The underside of a small robot servo needs closing, and the same piece joins the servo to the robot. x runs along the centreline from mid-case; heights count from the flat underside.
- Case above: 35.8 × 19.6, R3 corners, seam at 4.9. Its lips reach 0.7 below the seam, 0.5 thick, along the inner edge of the walls: 22 long midway on each side, 9 on each end.
- Four 1.4 mm tapping screws at (±15.8, ±7.7), tips at height 1.1, close the case.
- Motor at x −7.9: 16 across down to 1.2, its 3.0 hub down to 0.2.
- Robot link: grips a face at −1.5. Its ribs need notches 1.4 wide and 1.1 deep at 2.0 pitch, three an edge, middle one at x −8.6.
- Bracket: turns on a 5.8 journal, 3.5 long, at x 9.0, with up to 13 N sideways.
- The lead leaves through that journal in a grommet: 4.1 stem, head 5.4 wide. It must not twist.
- Indoors, dusty. 20,000 a year.

Grip face, journal and screw threads all sit on one shell, which suits an injection moulding in glass-filled nylon. Walls are 1.2 mm and the floor 1.0.

The grip pad stands 1.5 mm proud. It is hollowed from inside to keep the section even, and the hollow also gives the motor's hub 0.7 mm of room that the flat floor could not.

The journal is a hollow boss, 5.8 mm at its root with a 4.0 mm bore, so the grommet's stem is squeezed by 0.1. At 13 N on its tip the root sees 13 × 3.5 / 14.8 mm³ = 3 MPa. Draft takes 0.07 mm off its diameter at the tip. Two ribs, 0.1 mm clear of the grommet's head on each side, keep it from turning.

The screws form their own threads in 1.2 mm blind holes and bite over about 3.5 mm. The holes end 0.6 mm above the underside, so nothing breaks through. Rebates 0.1 to 0.2 mm clear of the lips make a stepped seam against dust along 62 of the 106 mm round the case. At the corners the faces meet flat, and the screws there hold them shut.

The model, in FreeCAD:

```python
"""Bottom cover."""

import math
import FreeCAD as App
import Part
from FreeCAD import Vector

CASE_L, CASE_W, CASE_H = 35.8, 19.6, 22.0
CORNER_R = 3.0
LOWER_SEAM = 4.9
BOTTOM_EDGE_R = 0.4
PAD_EDGE_R = 0.25
DRAFT = 0.6
WALL, FLOOR, RIB = 1.2, 1.0, 0.9
TONGUE_T, TONGUE_H = 0.5, 0.7  # lips of the case above
TONGUE_SIDE_L, TONGUE_END_L = 22.0, 9.0
PLAY = 0.1  # a side, in mouldings
LEAD_IN = 0.3
THIN_LEAD_IN = 0.2
INSIDE_R = 0.3  # where walls and bosses meet a floor
OUTPUT_X = 9.0
PAD_H = 1.5
PAD_FAR_X = -13.4
BOTTOM_PAD_NEAR_X = -5.0
PAD_CORNER_R = 0.7
BOTTOM_LOBE_TIP_X = -16.6
BOTTOM_LOBE_R = 4.5
NOTCH_X, NOTCH_PITCH, NOTCH_W, NOTCHES = -8.6, 2.0, 1.4, 3
NOTCH_DEPTH = 1.1
BOSS_D, BOSS_L = 5.8, 3.5
BOSS_BORE = 4.0
CASE_SCREW = (1.4, 20.0, 2.6, 0.8)
SCREW_INSET = 2.1
CORNERS = [(i * (CASE_L / 2 - SCREW_INSET), j * (CASE_W / 2 - SCREW_INSET)) for i in (-1, 1) for j in (-1, 1)]
RECESS_DEPTH = 0.9
PILOT_D = 1.2
POST_R = 1.7
TIP_ROOM = 0.5
GROMMET_W = 5.4
KEY_RIB_H = 1.2
QUARTERS = [(1, 1, 0), (-1, 1, 90), (-1, -1, 180), (1, -1, 270)]  # signs of x and y, start angle
SLOPE = math.tan(math.radians(DRAFT))


def bottom_edges(shape):
    low = min(e.CenterOfMass.z for e in shape.Edges)
    return [e for e in shape.Edges if e.CenterOfMass.z < low + 0.001]


def rim(shape, d, z):
    """The circular edges of diameter d at height z."""
    circles = [e for e in shape.Edges if isinstance(e.Curve, Part.Circle)]
    return [e for e in circles if abs(2 * e.Curve.Radius - d) < 0.01 and abs(e.Curve.Center.z - z) < 0.01]


def floor_edges(shape, z):
    """The border of the largest flat face at height z."""
    flats = [f for f in shape.Faces if all(abs(v.Z - z) < 0.01 for v in f.Vertexes)]
    return max(flats, key=lambda f: f.Area).OuterWire.Edges


def polar(x, y, r, angle, z=0.0):
    a = math.radians(angle)
    return Vector(x + r * math.cos(a), y + r * math.sin(a), z)


def arc_wire(z, arcs):
    """A closed wire of arcs (x, y, radius, start angle, end angle), joined by straight lines."""
    points = [[polar(x, y, r, t, z) for t in (a, (a + b) / 2, b)] for x, y, r, a, b in arcs]
    edges = []
    for i, (start, middle, end) in enumerate(points):
        edges.append(Part.Arc(start, middle, end).toShape())
        following = points[(i + 1) % len(points)][0]
        if end.distanceToPoint(following) > 1e-5:
            edges.append(Part.LineSegment(end, following).toShape())
    return Part.Wire(edges)


def rounded_rectangle(z, length, width, r, x=0.0):
    return arc_wire(z, [(x + i * (length / 2 - r), j * (width / 2 - r), r, a, a + 90) for i, j, a in QUARTERS])


def outline(z, inset=0.0):
    return rounded_rectangle(z, CASE_L - 2 * inset, CASE_W - 2 * inset, CORNER_R - inset)


def room_plan(z, inset=0.0):
    """What the walls and the four screw posts leave free."""
    r = 0.5  # between walls and posts
    reach = POST_R + r
    lean = math.degrees(math.asin((SCREW_INSET - WALL - r) / reach))
    arcs = []
    for i, j, a in QUARTERS:
        x, y = i * (CASE_L / 2 - SCREW_INSET), j * (CASE_W / 2 - SCREW_INSET)
        first, last = a + 270 + lean, a + 180 - lean
        p, q = polar(x, y, reach, first), polar(x, y, reach, last)
        arcs += [
            (p.x, p.y, r - inset, a, first - 180),
            (x, y, POST_R + inset, first, last),
            (q.x, q.y, r - inset, last - 180, a + 90),
        ]
    return arc_wire(z, arcs)


def pad_plan(z, inset=0.0):
    r = PAD_CORNER_R
    near_x, far_x, side_y = BOTTOM_PAD_NEAR_X - r, PAD_FAR_X + r, CASE_W / 2 - r
    lobe_x = BOTTOM_LOBE_TIP_X + BOTTOM_LOBE_R
    # hollow corners between the lobe and the far side
    neck_x = PAD_FAR_X - r
    neck_y = math.sqrt((BOTTOM_LOBE_R + r) ** 2 - (lobe_x - neck_x) ** 2)
    turn = math.degrees(math.atan2(neck_y, lobe_x - neck_x))
    return arc_wire(z, [
        (near_x, side_y, r - inset, 0, 90),
        (far_x, side_y, r - inset, 90, 180),
        (neck_x, neck_y, r + inset, 0, -turn),
        (lobe_x, 0, BOTTOM_LOBE_R - inset, 180 - turn, 180 + turn),
        (neck_x, -neck_y, r + inset, turn, 0),
        (far_x, -side_y, r - inset, 180, 270),
        (near_x, -side_y, r - inset, 270, 360),
    ])


def drafted(plan, depth):
    """The plan taken down from the seam, narrowing by the draft."""
    return Part.makeLoft([plan(LOWER_SEAM), plan(LOWER_SEAM - depth, depth * SLOPE)], True, True)


def block(length, width, height, x, y, z):
    """A box centred on x, y and standing on z."""
    return Part.makeBox(length, width, height, Vector(x - length / 2, y - width / 2, z))


def tongue_rebates(play):
    """Room for the four lips along the inner edge of the walls."""
    inward = 2 * play
    thick = TONGUE_T + 2 * play + inward
    depth = TONGUE_H + 2 * play
    x = (CASE_L - 2 * WALL + TONGUE_T - inward) / 2
    y = (CASE_W - 2 * WALL + TONGUE_T - inward) / 2
    z = LOWER_SEAM - depth
    sides = [block(TONGUE_SIDE_L + 4 * play, thick, depth, 0, j * y, z) for j in (-1, 1)]
    ends = [block(thick, TONGUE_END_L + 4 * play, depth, i * x, 0, z) for i in (-1, 1)]
    return sides + ends


def notch(x, side):
    """A round-ended notch, open to the outside of the pad."""
    r = NOTCH_W / 2
    inner = side * (CASE_W / 2 - NOTCH_DEPTH)
    middle = inner + side * r
    outer = side * (CASE_W / 2 + NOTCH_DEPTH)
    a, b = Vector(x - r, middle, -PAD_H), Vector(x + r, middle, -PAD_H)
    c, d = Vector(x + r, outer, -PAD_H), Vector(x - r, outer, -PAD_H)
    wire = Part.Wire([
        Part.Arc(a, Vector(x, inner, -PAD_H), b).toShape(),
        Part.LineSegment(b, c).toShape(),
        Part.LineSegment(c, d).toShape(),
        Part.LineSegment(d, a).toShape(),
    ])
    return Part.Face(wire).extrude(Vector(0, 0, PAD_H))


pilot_z = CASE_H - RECESS_DEPTH - CASE_SCREW[1] - TIP_ROOM

# shell and pad
cover = drafted(outline, LOWER_SEAM)
cover = cover.makeFillet(BOTTOM_EDGE_R, bottom_edges(cover))
pad = drafted(pad_plan, LOWER_SEAM + PAD_H)
pad = pad.makeFillet(PAD_EDGE_R, bottom_edges(pad))
cover = cover.fuse(pad).removeSplitter()
for i in range(NOTCHES):
    for side in (-1, 1):
        cover = cover.cut(notch(NOTCH_X + (i - (NOTCHES - 1) / 2) * NOTCH_PITCH, side))
cover = cover.cut(drafted(room_plan, LOWER_SEAM - FLOOR)).removeSplitter()
cover = cover.makeFillet(INSIDE_R, floor_edges(cover, FLOOR))

# the pad is cored out from inside, clear of its notches
hollow = Part.Face(rounded_rectangle(
    FLOOR - PAD_H,
    BOTTOM_PAD_NEAR_X - PAD_FAR_X - 2 * FLOOR,
    CASE_W - 2 * (NOTCH_DEPTH + FLOOR),
    PAD_CORNER_R,
    (PAD_FAR_X + BOTTOM_PAD_NEAR_X) / 2,
)).extrude(Vector(0, 0, PAD_H))
lobe = Part.makeCylinder(BOTTOM_LOBE_R - FLOOR, PAD_H, Vector(BOTTOM_LOBE_TIP_X + BOTTOM_LOBE_R, 0, FLOOR - PAD_H))
cover = cover.cut(hollow.fuse(lobe).removeSplitter()).removeSplitter()
cover = cover.makeFillet(INSIDE_R, floor_edges(cover, FLOOR - PAD_H))
for rebate in tongue_rebates(PLAY):
    cover = cover.cut(rebate)

# ribs that keep the grommet from turning
for i in (-1, 1):
    rib = block(RIB, GROMMET_W, KEY_RIB_H, OUTPUT_X + i * (GROMMET_W + 2 * PLAY + RIB) / 2, 0, FLOOR)
    top = [e for e in rib.Edges if abs(e.CenterOfMass.z - FLOOR - KEY_RIB_H) < 0.01 and abs(e.Length - GROMMET_W) < 0.01]
    cover = cover.fuse(rib.makeChamfer(THIN_LEAD_IN, top))

# pivot boss
boss = Part.makeCone(BOSS_D / 2 - BOSS_L * SLOPE, BOSS_D / 2, BOSS_L, Vector(OUTPUT_X, 0, -BOSS_L))
boss = boss.makeFillet(PAD_EDGE_R, bottom_edges(boss))
cover = cover.fuse(boss).removeSplitter()
bore = Part.makeCone(BOSS_BORE / 2 - (BOSS_L + FLOOR) * SLOPE, BOSS_BORE / 2, BOSS_L + FLOOR, Vector(OUTPUT_X, 0, -BOSS_L))
cover = cover.cut(bore).removeSplitter()
cover = cover.makeChamfer(LEAD_IN, rim(cover, BOSS_BORE, FLOOR))
cover = cover.makeFillet(PAD_EDGE_R, [min(bottom_edges(cover), key=lambda e: e.Curve.Radius)])

for x, y in CORNERS:
    cover = cover.cut(Part.makeCylinder(PILOT_D / 2, LOWER_SEAM - pilot_z, Vector(x, y, pilot_z)))
cover = cover.removeSplitter()
cover = cover.makeChamfer(LEAD_IN, rim(cover, PILOT_D, LOWER_SEAM))

result = cover
Part.show(result)
```
